Please design the closed housing for the top bearing of a vertical brush shaft. It stands on a deck that is hosed down daily.

Datum is the deck's top face. The bearing is a sealed 6206, 62 mm outside and 16 mm wide, and must sit from +5 to +21 mm. The shaft ends at +23. The deck has a 92.4 mm opening and three M8 threads on a 114 mm circle, 120° apart, 9.4 mm deep in all. Chains run close below, so nothing may reach lower than −9 mm.

The bearing loads the housing with up to 4.5 kN sideways, when a brush jams, and up to 1.5 kN upward. It must be placed accurately and must not let water in from above. Thirteen per machine makes 325 a year.

Water comes from above, so the housing is one closed piece without a joint over the bearing. I turn it from 6061-T6 bar, 138 mm across and 43 mm high, of which 40 mm stand above the deck.

The bearing presses from below into a 61.97 mm bore and stops against a 4 mm shoulder at +21. The shoulder takes the upward thrust and touches only the outer ring. Above it a recess up to +29 leaves the shaft's end 6 mm, under a roof 11 mm thick.

A 92 mm spigot, 3 mm deep, centres the cap in the deck's opening with 0.4 mm of play. Metal on metal alone, hose water would creep under the flange and through that play onto the chains. So the cap is fitted on a thin, unbroken bead of neutral-cure silicone sealant, laid on the 6 mm of flange between the spigot and the screw holes. The screws are tightened while it is wet, which presses it to a film and seats the flange on the deck. They are set with thread lock, which also seals their threads. Whoever takes the cap off cleans both faces and lays a new bead.

Three 9 mm holes take M8 × 40 cap screws. Counterbores 8 mm deep sink the heads flush and bring the tips to −8 mm: 8 mm of thread engaged, and still clear of the chains. The top edge has a 4 mm chamfer.

CAD program (build123d, mm):

```python
"""Bearing cap."""

import math
from functools import cache
from build123d import *

CLEAR = {4: 4.5, 6: 7, 8: 9, 10: 11, 12: 13.5}
BALL_OD = 62
CAP_D, CAP_H, CAP_SPIGOT, CAP_SCREWS, CAP_SUNK, CAP_SEAT = 138, 40, 92, 114, 8, 21
CAP_ANGLES = (30, 150, 270)
CAP_COUNTERBORE = 14
LOW = (Align.CENTER, Align.CENTER, Align.MIN)
DOWN = (0, 0, -1)


def polar(r, angle):
    return r * math.cos(math.radians(angle)), r * math.sin(math.radians(angle))


def boss(d, length, along, *points, mode=Mode.ADD):
    with Locations(*[Plane(p, z_dir=along) for p in points]):
        Cylinder(d / 2, length, align=LOW, mode=mode)


def drill(d, depth, along, *points):
    boss(d, depth, along, *points, mode=Mode.SUBTRACT)


def turned(*profile):
    """Revolves a profile of (radius, z) about z."""
    with BuildSketch(Plane.XZ) as section:
        Polygon(*profile, align=None)
    revolve(section.sketch, Axis.Z)


def cap_profile(bore):
    rim, spigot, seat = CAP_D / 2, CAP_SPIGOT / 2, (BALL_OD - 0.03) / 2
    inside = [(bore / 2, CAP_SEAT + 8), (seat - 4, CAP_SEAT + 8), (seat - 4, CAP_SEAT), (seat, CAP_SEAT), (seat, -2), (seat + 1, -3)]
    return [*inside, (spigot - 0.5, -3), (spigot, -2.5), (spigot, 0), (rim, 0), (rim, CAP_H - 4), (rim - 4, CAP_H), (bore / 2, CAP_H)]


def bearing_cap(bore):
    screws = [(*polar(CAP_SCREWS / 2, a), CAP_H) for a in CAP_ANGLES]
    with BuildPart() as cap:
        turned(*cap_profile(bore))  # its flange is bedded on silicone sealant, inside the screw holes
        drill(CLEAR[8], CAP_H, DOWN, *screws)
        drill(CAP_COUNTERBORE, CAP_SUNK, DOWN, *screws)
    return cap.part


@cache
def make_bearing_cap():
    return bearing_cap(0)


result = make_bearing_cap()
```
